The cockpit of a motion platform rests on a three-armed frame. This part is the arm that runs to the rear, and it also forms the frame's hub. Measure from the platform's centre, rearward positive.

A 60 × 30 mm spine lies flat on top, ending at 237 mm. Four M8 bolts pass down through spine and beam, at −84 and +216 mm, 20 mm either side of the middle. Two 60 × 30 mm beams butt against the sides; their centrelines cross the centre at 120° to this one. At the outer end a 60 × 30 mm strut rises, leaning outward 19° from vertical. The two centrelines meet at 382.7 mm.

Push rods lift the arm with up to 1.3 kN, 498 mm from the centre. Make 300 a year, for indoor use.

The beam has to run through the centre unbroken, so that both side beams have a flat wall to butt against. I use 60 × 30 × 2 mm S235 tube lying flat, the same section as its neighbours, so the welded faces line up.

Counting no help from the spine, the moment at the side beams is 1,300 N × 481 mm = 625 N m. Over a section modulus of 3,436 mm³ that is 182 MPa, and S235 yields at 235. At the rear bolts the moment is 367 N m, but the 8.5 mm holes leave about 2,550 mm³: 144 MPa.

The outer end is cut at 35.5°, half the 71° turn into the strut, so both tubes show the same cut outline. The front end is square, 13 mm beyond the front bolts. On the centreline the tube is 479.7 mm long. Sawing and a drill jig make it.

The model, in CadQuery:

```python
"""Rear beam. X runs rearward from the square front end, which lies 97 mm ahead of the platform's centre; Z is up from the tube's axis."""

import math
import cadquery as cq


def tan(angle):
    return math.tan(math.radians(angle))


WALL, TUBE_R = 2, 3
BEAM_W, BEAM_H = 60, 30
HOLE_M8 = 8.5
Y_Z = 478
HEAD_R = 455
HEAD_KNEE = 688
STRUT_LEAN = 19
ELBOW_R = HEAD_R - (HEAD_KNEE - Y_Z) * tan(STRUT_LEAN)
Y_FRONT = -97
SPINE_BOLT = 20
SEAT_BARS = (-84, 216)
ELBOW_CUT = (90 - STRUT_LEAN) / 2

length = ELBOW_R - Y_FRONT
over = max(BEAM_W, BEAM_H)


def rounded_bar(w, h, r):
    return cq.Workplane("YZ").rect(w, h).extrude(length + over).edges("|X").fillet(r)


tube = rounded_bar(BEAM_W, BEAM_H, TUBE_R).cut(
    rounded_bar(BEAM_W - 2 * WALL, BEAM_H - 2 * WALL, TUBE_R - WALL)
)

# Side view: square at the front, mitred at the elbow
side = (
    cq.Workplane("XZ")
    .polyline([
        (0, -BEAM_H),
        (length + BEAM_H * tan(ELBOW_CUT), -BEAM_H),
        (length - BEAM_H * tan(ELBOW_CUT), BEAM_H),
        (0, BEAM_H),
    ])
    .close()
    .extrude(BEAM_W, both=True)
)

bolts = [(x - Y_FRONT, y) for y in (SPINE_BOLT, -SPINE_BOLT) for x in SEAT_BARS]

result = (
    tube.intersect(side)
    .copyWorkplane(cq.Workplane("XY", origin=(0, 0, BEAM_H / 2)))
    .pushPoints(bolts)
    .hole(HOLE_M8, BEAM_H)
)
```
